When a BNC plug is locked on its jack, this ring keeps splashes out of the mating face. It lies round a barrel 8.0 mm across, against a flange whose front is 9.65 behind the plug's contact plane, and has to be fitted from the front over spring fingers 8.25 across. The jack's shell, 8.10–8.15 inside and 9.60–9.70 outside, presses on it with a rim that stops 8.31 to 8.51 behind the plane. A nut turns round it with an 11.6 bore. The lock's spring gives only 16 N on the deepest jack, and some of that must be left to seat the contacts. Temperatures run from -65 to +165 °C; 200,000 are needed a year.

The ring has to seal over 0.2 mm of spread in the jack's rim without using up 16 N, so it must be soft and fairly thick. I choose silicone of 30 Shore A, which also suits the temperature range.

At 1.5 mm thick its face lies at 8.15. The rim then squeezes it 0.16 to 0.36 mm, or 11 to 24 %. I estimate 12 N at the deep end, which needs a test.

The bore is 7.6, so the ring stretches about 5 % on the barrel and stays put, and about 9 % on its way over the fingers. The outside is 11.0 free and grows to about 11.3 on the barrel, still clear of the nut and well outside the 9.70 shell. A plain rectangular section is all it needs. It is compression moulded, with the parting at the back face, away from the jack's rim.

The part in FreeCAD (millimetres):

```python
"""Gasket.

The front face, on which the jack's rim presses, is at z = 0, 8.15 behind the plug's contact plane; the back face is toward -Z.
"""

import FreeCAD as App
import Part
from FreeCAD import Vector

GASKET_D, GASKET_BORE, GASKET_T = 11.0, 7.6, 1.5  # 30 Shore A; drawn free, it is stretched onto the barrel

back = Vector(0, 0, -GASKET_T)
gasket = Part.makeCylinder(GASKET_D / 2, GASKET_T, back).cut(
    Part.makeCylinder(GASKET_BORE / 2, GASKET_T, back)
)

result = gasket
Part.show(result)
```
